At the bottom of a lifting suit's telescoping leg, this part joins the shank tube, the cylinder's rod and the ankle. Heights count from the tube's lower end. The tube is 65 x 2 mm, with holes for three M5 screws, 120° apart, one of them at the front, 8 mm up. The rod ends in a 20 mm foot, 0.5 mm up, on a 1.5 mm thrust washer. It must float 1.5 mm each way, and has a groove at the screws' height, 12 mm across at its root, by which it lifts the shank. The ankle fork's face lies 6 mm below the tube, with M5 threads 17 mm to each side. Four 16 mm coil springs press up round it at (±23, ±23). The rod pushes with 1,400 N. There is room for 95 mm across; 20 a year.

Nearly everything here is round and on one axis, so the plug is turned from 6061 bar and then drilled. A 60.5 mm spigot, 20 mm long, enters the tube's 61 mm bore, and an 86 mm flange, 6 mm thick, stands against its end.

The rod foot sits in a 23 mm pocket, which gives its 20 mm the 1.5 mm of float all round. The floor under the washer is 5 mm thick and backed by the ankle fork, and 1,400 N over the washer's 236 mm² is only 6 MPa.

The three M5 threads run through to the pocket. Screws 25 mm long pin the tube, and their tips reach 7.5 mm from the axis, inside the foot's groove. The same screws therefore lift the shank, and still leave the foot its float.

Two 5.5 mm holes take the fork's screws from above. Recesses 3 mm deep and 16.5 mm wide in the underside keep the four springs in place.

The part in build123d (millimetres):

```python
"""Shank plug. z runs down the leg and x to the front; the shank tube's lower end lies at z = 933, so what is 8 mm up lies at z = 925.

Of the table TURNED only the entry "shank plug" is used here. Its other entries, and the comments on their sizes, belong to other pieces of the suit.
"""

import math
from types import SimpleNamespace
from build123d import *

CLEAR = {3: 3.4, 4: 4.5, 5: 5.5, 6: 6.6, 8: 9}
EDGE = 0.4  # lead-in chamfer of turned pieces
PLATE, BRACKET_T = 15, 20  # link plates, and the brackets on the outputs of shoulder and hip; the payload bends both across their thickness
DRIVE_D, SPIGOT_D, PILOT_D = 116, 92, 25
LONG_CUP, LONG_SPLINE_Z = 22, 43  # the long set is so much longer, which moves all behind it; the seat of its circular spline
MOUNT_Z = 2  # the plate that carries the drive lies from here to MOUNT_Z + PLATE
ROLLER_BORE, ROLLER_D, ROLLER_Z = 70, 86, (4, 12)  # crossed roller bearing 70 x 86 x 8
ROLLER_PRESS, NIP = 0.02, 0.03  # both rings are pressed in; the flange is faced to suit the measured inner ring, so that the screws close this gap and clamp it
RING_NUT = (88, 1)
NUT_Z = (12, 17)
NUT_RELIEF = (11.5, 13.5)
ROLLER_LIP = 80.5
CLAMP_D, CLAMP_T, CUP_BOSS = 76, 5.5, 53  # the clamp disc's rim lies 2.5 under the cup's diaphragm
CUP_ROOM, CUP_ROOM_Z = 91, 19  # the gear's maker asks for 86 round the cup
SPLINE_D = 110
SPLINE_Z = (31, 41)
CUP_Z = (19, 23)
CUP_BORE = 30
WAVE_Z = (32, 41)
STATOR_D = 85
STATOR_Z = (47, 75)
ROTOR_BORE = 52
ROTOR_Z = (51, 71)
FRONT_BEARING, FRONT_BEARING_Z, REAR_BEARING, REAR_BEARING_Z = (15, 24, 5), 44.5, (12, 21, 5), 76  # 6802 and 6801
WAVE_SPRING = (20, 23.7, 1.5)
BRAKE_Z = (57.8, 62, REAR_BEARING_Z)
BRAKE_SHIM = (14.1, 20, 0.5)
SPLIT_Z = 35.5
MOTOR_FLANGE_Z = (44, 48)
MOTOR_BACK_Z = 79
MAGNET_Z = (83.5, 86)
WAVE_SEAT = 12
BRAKE_SEAT = 14
HUB_SEAT = 16
HUB_Z = (ROTOR_Z[0], BRAKE_Z[0] - BRAKE_SHIM[2])


def polar(radius, angle):
    return radius * math.cos(math.radians(angle)), radius * math.sin(math.radians(angle))


TURNED = {
    "output flange": (-4, [(PILOT_D - 0.03, 0), (CLAMP_D, ROLLER_Z[0]), (ROLLER_BORE + ROLLER_PRESS, ROLLER_Z[1] - NIP), (CUP_BORE - 0.03, CUP_Z[1] - 1)], []),
    "clamp disc": (ROLLER_Z[1], [(CLAMP_D, ROLLER_Z[1] + CLAMP_T), (CUP_BOSS, CUP_Z[0])], [(CUP_BORE + 0.05, CUP_Z[0])]),
    "bearing nut": (NUT_Z[0], [(RING_NUT[0], NUT_Z[1])], [(ROLLER_LIP, NUT_Z[1])]),
    **{name: (MOUNT_Z, [(SPIGOT_D - 0.04, MOUNT_Z + PLATE), (DRIVE_D, top)],
              [(ROLLER_LIP, ROLLER_Z[0]), (ROLLER_D - ROLLER_PRESS, NUT_RELIEF[0]), (RING_NUT[0], CUP_ROOM_Z), (CUP_ROOM, spline), (SPLINE_D + 0.04, top)])
       for name, spline, top in (("gear housing", SPLINE_Z[0], SPLIT_Z), ("shoulder gear housing", LONG_SPLINE_Z, SPLIT_Z + LONG_CUP))},
    "middle plate": (SPLIT_Z + 0.5, [(DRIVE_D, MOTOR_FLANGE_Z[0]), (STATOR_D, 46), (30, FRONT_BEARING_Z + FRONT_BEARING[2])],
                     [(SPLINE_D + 0.04, SPLINE_Z[1]), (86, 42), (WAVE_SPRING[0], FRONT_BEARING_Z - WAVE_SPRING[2]), (FRONT_BEARING[1] + 0.02, FRONT_BEARING_Z + FRONT_BEARING[2])]),
    "motor housing": (MOTOR_FLANGE_Z[0], [(DRIVE_D, MOTOR_FLANGE_Z[1]), (91, MOTOR_BACK_Z), (28, 82.5)],
                      [(STATOR_D + 0.04, STATOR_Z[1]), (81, REAR_BEARING_Z), (REAR_BEARING[1] + 0.03, REAR_BEARING_Z + REAR_BEARING[2]), (19, 82.5)]),
    "rotor shaft": (WAVE_Z[0], [(WAVE_SEAT - 0.03, WAVE_Z[1]), (FRONT_BEARING[0] + 0.01, FRONT_BEARING_Z + FRONT_BEARING[2]), (17.5, HUB_Z[0]), (HUB_SEAT + 0.04, HUB_Z[1]), (BRAKE_SEAT, REAR_BEARING_Z),
                                (REAR_BEARING[0] + 0.01, MAGNET_Z[0]), (7.96, MAGNET_Z[1])], [(5, MAGNET_Z[1])]),
    "rotor hub": (HUB_Z[0] - 1.5, [(55, ROTOR_Z[0]), (ROTOR_BORE - 0.04, ROTOR_Z[1])], [(34, HUB_Z[0]), (HUB_SEAT, HUB_Z[1]), (47, ROTOR_Z[1])]),
}
SHOULDER = SimpleNamespace(prefix="", pin=20, seat=20, head=28, bush=24, flange=32, bush_l=16, high=40, wide=42, long=38, spring=(20.4, 40, 1.5, 1.95), washer=(20.1, 35, 1), cap=42, cap_t=6, rim=0,
                           screw=6, thread=13, bolts=[(along, across) for along in (-12, 12) for across in (-14, 14)], dowels=[(0, -12), (0, 12)], plate=BRACKET_T, fixing="Screw M6x30")
HIP = SimpleNamespace(prefix="hip ", pin=30, seat=40, head=34, bush=35, flange=42, bush_l=20, high=50, wide=56, long=50, spring=(31, 63, 1.8, 2.4), washer=(30.1, 47, 1), cap=67, cap_t=6, rim=1,
                      screw=8, thread=17, bolts=[(along, across) for along in (-16, 16) for across in (-18, 18)], dowels=[(0, -20), (0, 20)], plate=PLATE, fixing="Button screw M8x30")
TURN = SimpleNamespace(**vars(HIP) | dict(prefix="turn ", bush=34, bush_l=16, long=44, spring=(30.5, 46.5, 0.6, 0.85), cap=48, cap_t=7.5, rim=0, plate=BRACKET_T, fixing="Button screw M8x35"))
BUSH_FLANGE = 2
PIN_HEAD_T = 3
PIN_PILOT = 2  # a pin enters its end washer so far, which centres the washer and its scale ring
PRESS = 0.07  # of pins and bushes in their seats; a bush's bore closes by half of its play on the pin
READER = (10, 19, 10)
READER_GAP = 0.5
SCALE_T = 2
for kind in (SHOULDER, HIP, TURN):
    kind.stack = kind.high + 2 * BUSH_FLANGE
    kind.cap_z = kind.stack + kind.washer[2] + kind.spring[3]
    kind.journal = HIP.journal if kind is TURN else kind.cap_z + PIN_PILOT
    kind.reader = kind.cap / 2 + SCALE_T + READER_GAP + READER[0] / 2
    rim = [(kind.spring[1] + 0.4, 0)] if kind.rim else []
    TURNED[kind.prefix + "end washer"] = (-kind.rim, [(kind.cap, kind.cap_t)], [*rim, (kind.pin - 0.07, kind.journal - kind.cap_z), (CLEAR[8], kind.cap_t)])
for kind in (SHOULDER, HIP):
    TURNED |= {
        kind.prefix + "pivot pin": (-kind.seat - PIN_HEAD_T, [(kind.head, -kind.seat), (kind.pin + PRESS, -0.5), (kind.pin - 0.1, kind.journal)], []),
        kind.prefix + "pivot bush": (0, [(kind.flange, BUSH_FLANGE), (kind.bush + PRESS, kind.bush_l)], [(kind.pin, kind.bush_l)]),
    }
LOOP_D = 20
LOOP_WALL = 1.2
TURNED["loop foot"] = (0, [(30, 5), (LOOP_D - 2 * LOOP_WALL - 0.2, 30)], [])
SPRING_Z = -25
SPRING_EYE = (18, 9, 8)
DRUM_X = (230, 306)
SLEEVE_D = 106
SLEEVE_BORE = 102  # a gloved hand passes, and pulls straight out
DRUM_L = DRUM_X[1] - DRUM_X[0]
COLLAR_D = 118
COLLAR_L = 14
WRIST_FLANGE = (46, 6)
WRIST = SimpleNamespace(prefix="wrist ", stack=14, washer=SHOULDER.washer, spring=(20.4, 36.6, 0.5, 0.7), cap_t=SHOULDER.cap_t)
WRIST.cap_z = WRIST.stack + WRIST.washer[2] + WRIST.spring[3]
TURNED |= {
    "wrist pivot": (-WRIST_FLANGE[1], [(WRIST_FLANGE[0], 0), (SHOULDER.pin - 0.1, WRIST.cap_z + PIN_PILOT)], []),
    "wrist sleeve": (-DRUM_L - 5, [(SLEEVE_D, 0), (COLLAR_D, COLLAR_L)], [(SLEEVE_BORE, COLLAR_L)]),
    "long spring post": (0, [(16, MOUNT_Z - SPRING_Z - SPRING_EYE[2] / 2), (SPRING_EYE[1] - 0.1, MOUNT_Z - SPRING_Z + SPRING_EYE[2] / 2 + 0.4)], [(6.2, MOUNT_Z - SPRING_Z + SPRING_EYE[2] / 2 + 0.4)]),
    "short spring post": (0, [(16, -PLATE - SPRING_Z - SPRING_EYE[2] / 2), (SPRING_EYE[1] - 0.1, -PLATE - SPRING_Z + SPRING_EYE[2] / 2 + 0.4)], [(6.2, -PLATE - SPRING_Z + SPRING_EYE[2] / 2 + 0.4)]),
}
HEAD_X = 113
CYLINDER_X = (157, 522)
OUTER_X = (119, 535)
INNER_X = (434, 933)
COLLAR_X = (497, 562)
PLUG_X = (785, 913, 939)
OUTER_TUBE = (75, 2)
INNER_TUBE = (65, 2)
CYLINDER_D = 55
PISTON_ROD = 25
HEAD_SPIGOT, PLUG_SPIGOT, GUIDE_D, GUIDE_SEAT, CUFF_SEAT = 70.5, 60.5, 88, 71, 77  # the spigots enter the drawn tubes' bores
CYLINDER_PILOT = 3
ROD_FOOT = 20
ROD_FOOT_END = 932.5
ROD_FLOAT = 1.5
FOOT_WASHER = (10, 20, 1.5)
TUBE_BOLT_ANGLES = (0, 120, 240)
PLUG_BOLTS_X = 925
CUFF = 15
BELLOWS_X = (COLLAR_X[1] - CUFF, PLUG_BOLTS_X - 6)
HEAD_L = CYLINDER_X[0] - HEAD_X + CYLINDER_PILOT
TURNED |= {
    "leg head": (0, [(OUTER_TUBE[0], OUTER_X[0] - HEAD_X), (HEAD_SPIGOT, HEAD_L)], [(HIP.pin, HIP.seat), (HIP.head + 1, HEAD_L - CYLINDER_PILOT), (CYLINDER_D + 0.1, HEAD_L)]),
    "guide collar": (COLLAR_X[0], [(GUIDE_D, OUTER_X[1]), (82, BELLOWS_X[0]), (CUFF_SEAT, COLLAR_X[1])], [(OUTER_TUBE[0] + 0.2, OUTER_X[1]), (GUIDE_SEAT, 555), (INNER_TUBE[0] + 2, COLLAR_X[1])]),
    "lower guide bush": (OUTER_X[1], [(GUIDE_SEAT + 0.1, 555)], [(INNER_TUBE[0] + 0.3, 555)]),
    "upper guide bush": (INNER_X[0] - 2, [(HEAD_SPIGOT, INNER_X[0] + 20)], [(PLUG_SPIGOT + 1, INNER_X[0]), (INNER_TUBE[0] - 0.1, INNER_X[0] + 20)]),
    "rod foot": (PLUG_X[0], [(PISTON_ROD, PLUG_X[0] + 34), (ROD_FOOT, ROD_FOOT_END)], []),
    "shank plug": (PLUG_X[1], [(PLUG_SPIGOT, INNER_X[1]), (86, PLUG_X[2])], []),
}
FORK_GAP = 24
FORK_CHEEK = 10
FORK_BOLT = (FORK_GAP + FORK_CHEEK) / 2
ANKLE_SPRINGS = [(x, y) for x in (-23, 23) for y in (-23, 23)]
ANKLE_SPRING = (16, 2.2, 75)
SPRING_SEAT = 3


def spot(point, z=(0, 0, 1), x=None):
    """A place at point whose z and x lie along the given ways."""
    return Location(Plane(origin=point, x_dir=x, z_dir=z))


def radial(radius, angle, z):
    """A place on a cylinder about Z, looking outward."""
    return spot((*polar(radius, angle), z), (*polar(1, angle), 0), (0, 0, 1))


def corner(before, at, after, radius):
    """Start, middle and end of the arc that rounds a corner."""
    a, b = (before - at).normalized(), (after - at).normalized()
    half, inward = math.radians(a.get_angle(b)) / 2, (a + b).normalized()
    return at + a * (radius / math.tan(half)), at + inward * (radius / math.sin(half) - radius), at + b * (radius / math.tan(half))


def joined(corners):
    edges = []
    for (a, middle, b), following in zip(corners, corners[1:]):
        if (a - b).length > 1e-6:
            edges.append(Edge.make_three_point_arc(a, middle, b))
        edges.append(Edge.make_line(b, following[0]))
    return Wire(edges)


def outline(points, radius=0):
    """A flat face through points (x, y) or (x, y, corner radius)."""
    spots = [Vector(*p[:2]) for p in points]
    radii = [p[2] if len(p) > 2 else radius for p in points]
    corners = [corner(spots[k - 1], p, spots[(k + 1) % len(spots)], r) if r else (p, p, p) for k, (p, r) in enumerate(zip(spots, radii))]
    face = Face(joined(corners + corners[:1]))
    return face if face.normal_at().Z > 0 else -face


def turned_outline(name):
    """Half the section of a turned piece as (radius, z), its outer corners chamfered."""
    start, outside, inside = TURNED[name]
    sides = []
    for run in (outside, inside or [(0, outside[-1][1])]):
        starts = [start] + [z for _, z in run]
        steps = [1] + [abs(a - b) for (a, _), (b, _) in zip(run, run[1:])]  # a step of a few hundredths is a short taper
        sides.append([p for (d, z), z0, step in zip(run, starts, steps) for p in ((d / 2, z0 + 0.5 * (step < 0.2)), (d / 2, z))])
    corners, points = [Vector(p) for p in sides[0] + sides[1][::-1]], []
    for k, p in enumerate(corners):
        a, b = corners[k - 1] - p, corners[(k + 1) % len(corners)] - p
        cut = min(EDGE, round(min(a.length, b.length) / 3, 1))
        points += [p + a.normalized() * cut, p + b.normalized() * cut] if p.X and cut and b.normalized().cross(a.normalized()).Z > 0.5 else [p]
    return [(round(p.X, 4), round(p.Y, 4)) for p in points]


def half_section(points):
    """A face in the XZ plane to revolve about Z, from (radius, z) or the name of a turned piece."""
    return Plane.XZ * outline(turned_outline(points) if isinstance(points, str) else points)


def rod(d, z0, z1):
    return Solid.make_cylinder(d / 2, z1 - z0, Plane.XY.offset(z0))


FOOT_POCKET = (ROD_FOOT + 2 * ROD_FLOAT, PLUG_X[1], ROD_FOOT_END + FOOT_WASHER[2])

_, top, end = PLUG_X
with BuildPart() as part:
    revolve(half_section("shank plug"), Axis.Z)
    add([rod(*FOOT_POCKET)] + [Pos(0, way * FORK_BOLT) * rod(CLEAR[5], top, end) for way in (-1, 1)], mode=Mode.SUBTRACT)
    add([radial(0, angle, PLUG_BOLTS_X) * rod(5, 0, PLUG_SPIGOT) for angle in TUBE_BOLT_ANGLES], mode=Mode.SUBTRACT)  # the screws stand in the inner tube's holes, as pins
    add([Pos(x, y) * rod(ANKLE_SPRING[0] + 0.5, end - SPRING_SEAT, end) for x, y in ANKLE_SPRINGS], mode=Mode.SUBTRACT)

result = part.part
```
